A 420 g desktop robot stands on two hollow legs that can't carry it. Each needs an inner member, from torso to base, that ends in a visible black foot.

Datum: floor level, midway between the legs. Positions are (x outward, z up), in mm; y is fore and aft.
- Hip (17.2, 60): a torso screw clamps the member between two faces 4.4 apart, round a 4.4 spigot.
- A motor can, radius 12, stands above z = 59 with its axis at x = 0, y = 8.
- Two leg shells close round the member and are bonded to it. Their 2 mm pins cross it at (25, 45) and (28.5, 27).
- Base: a pocket from x = 29.8 to 37.5, 11.2 deep fore and aft, floor at z = 8.9. A 2.9 mm thread-forming screw comes up at x = 33.9 and ends at z = 15.5.
- Loads on each leg: 50 N down, and 0.5 N m fore and aft.
- Same part left and right; 100,000 a year.

Hip and foot are 16.7 mm apart sideways, so 50 N of weight also bends the leg by up to 0.84 N m. The member must be stiff both ways, yet free of thick lumps that would sink.

I mould it in black ABS, bar and foot in one piece, which bonds to the shells and needs no paint. The bar is an H section, 11.4 mm wide and 11 mm deep, with 1.8 mm flanges and a 4.4 mm web that also forms the clamped eye. The weakest place is the web round the eye's hole: about 89 mm³ sideways, or 9 MPa, and 22 mm³ fore and aft, or 23 MPa.

Above z = 58.5 the flanges stop and only the web goes on, because at full depth they would touch the motor can.

The foot is 7.4 mm wide at the sole and 11 mm deep. Just above the sole it has about 90 mm³ sideways, as much as the eye. A slide forms its 10 mm deep pilot hole and two pockets, 6 mm deep, ahead of the screw and behind it, which thin the foot out. It is symmetrical fore and aft, so one mould serves both legs.

The foot's inner side is steep: it runs from (30, 8.9) toward (29, 17) and ends in the bar's round end. If it sloped out to x = 25.4, the ABS between it and the pilot hole, just above the pockets, would be about 6 mm thick and would sink where the foot shows. The steep side leaves about 4 mm, no more than the web. I ask the shells' designer to bring the inner side of their opening to the same line, 0.1 mm clear of the foot; an opening for the wider slope would show a gap of over 2 mm.

The model, in build123d:

```python
"""Leg bone. The foot, and the H-shaped bar that runs from it through the leg to a screw boss in the torso."""

import math
from build123d import *

BOSS_DRAFT = 0.6
PLAY = 0.2  # on the diameter of the eye's hole, round its spigot
GLUE = 0.1
BOSS = 4.4
BASE_PILOT = 2.3
PIN = 2  # locating pins between bonded halves
HIP = (17.2, 60)
EYE_THICK = 4.4
BONE = [HIP, (25, 45), (28.5, 27), (31, 21.5)]
BONE_WIDE, BONE_DEEP, BONE_FLANGE = 11.4, 11, 1.8  # an H section, stiff fore and aft
FOOT = [(30, 8.9), (37.4, 8.9), (36.5, 21.5), (33, 21.5), (29, 17)]  # x, z; the inner side is steep, so that no thick lump sinks
FOOT_DEEP, FOOT_X = 11, 33.9
FOOT_POCKET = (3.6, 1.3, 3.55, 6)  # size, distance from the screw, depth


def tan(degrees):
    return math.tan(math.radians(degrees))


def rod(start, way, length, d, d_end=None):
    plane = Plane(start, z_dir=way)
    return Solid.make_cone(d / 2, d_end / 2, length, plane) if d_end and d_end != d else Solid.make_cylinder(d / 2, length, plane)


def post(at, tip, root, d, draft=BOSS_DRAFT):
    """A boss, pin or hole along y at (x, z), d across at its tip and wider toward its root."""
    return rod((at[0], tip, at[1]), (0, root - tip, 0), abs(root - tip), d, d + 2 * abs(root - tip) * tan(draft))


def rib(x0, x1, z0, z1, tip, root, draft=BOSS_DRAFT):
    """A rib or window along y, of that size at its tip and larger toward its root."""
    (x0, x1), more = sorted((x0, x1)), abs(root - tip) * tan(draft)
    return Solid.make_loft([Wire.make_polygon([(x0 - m, y, z0 - m), (x1 + m, y, z0 - m), (x1 + m, y, z1 + m), (x0 - m, y, z1 + m)]) for y, m in ((tip, 0), (root, more))], ruled=True)


def oblong(plane, size, levels):
    """A peg or hole with round ends, its length along the plane's x. levels: (height, by how much a side it is larger there)."""
    with BuildPart() as peg:
        for height, more in levels:
            with BuildSketch(plane.offset(height)):
                SlotOverall(size[0] + 2 * more, size[1] + 2 * more)
        loft(ruled=True)
    return peg.part


def beside(points, distance):
    """The line through the points, moved to its left."""
    ways = [(Vector(b) - Vector(a)).normalized() for a, b in zip(points, points[1:])]
    out = []
    for point, a, b in zip(points, [ways[0], *ways], [*ways, ways[-1]]):
        way = (a + b) / (1 + a.dot(b))
        out.append((point[0] - way.Y * distance, point[1] + way.X * distance))
    return out


def eye_hole(at):
    return post(at, -5, 5, BOSS + PLAY, 0)


def foot_body(more=0.0):
    halves = [Solid.make_loft([Wire.make_polygon([(x, y, z) for x, z in beside([FOOT[-1], *FOOT, FOOT[0]], less - more)[1:-1]]) for y, less in ((0, 0), (side * (FOOT_DEEP / 2 - 0.8), 0.07), (side * (FOOT_DEEP / 2 + more), 0.7))], ruled=True) for side in (-1, 1)]
    return halves[0] + halves[1]


def foot_pilot():
    """The hole for the base's screw, and the pockets that core the foot out ahead of it and behind it."""
    (long, wide, y, deep), sole = FOOT_POCKET, FOOT[0][1]
    pockets = [oblong(Plane((FOOT_X, side * y, sole)), (long, wide), [(-1, 0.05), (deep, -0.05)]) for side in (-1, 1)]
    return [rod((FOOT_X, 0, sole + 10), (0, 0, -1), 40, BASE_PILOT - 0.1, BASE_PILOT - 0.1 + 80 * tan(BOSS_DRAFT)), *pockets]


def bone_bar(wide, half, taper, start=0.0):
    """The bone's outline, from so far to that far on both sides of its middle."""
    with BuildPart() as body:
        for a, b in zip(BONE, BONE[1:]):
            add([oblong(Plane(((a[0] + b[0]) / 2, 0, (a[1] + b[1]) / 2), x_dir=(b[0] - a[0], 0, b[1] - a[1]), z_dir=(0, side, 0)), (math.dist(a, b) + wide, wide), [(start, 0), (half, -(half - start) * tan(taper))]) for side in (-1, 1)])
    return body.part


web = EYE_THICK / 2
with BuildPart() as bone:
    add(bone_bar(BONE_WIDE, BONE_DEEP / 2, BOSS_DRAFT))
    add(foot_body())
    add(bone_bar(BONE_WIDE - 2 * BONE_FLANGE, BONE_DEEP, -BOSS_DRAFT, web), mode=Mode.SUBTRACT)
    add([rib(0, 30, HIP[1] - 1.5, 70, side * web, side * BONE_DEEP) for side in (-1, 1)], mode=Mode.SUBTRACT)  # the flanges end below the pan motor
    add([eye_hole(HIP), *foot_pilot()] + [post(at, -5, 5, PIN + GLUE, 0) for at in BONE[1:3]], mode=Mode.SUBTRACT)

result = bone.part
```
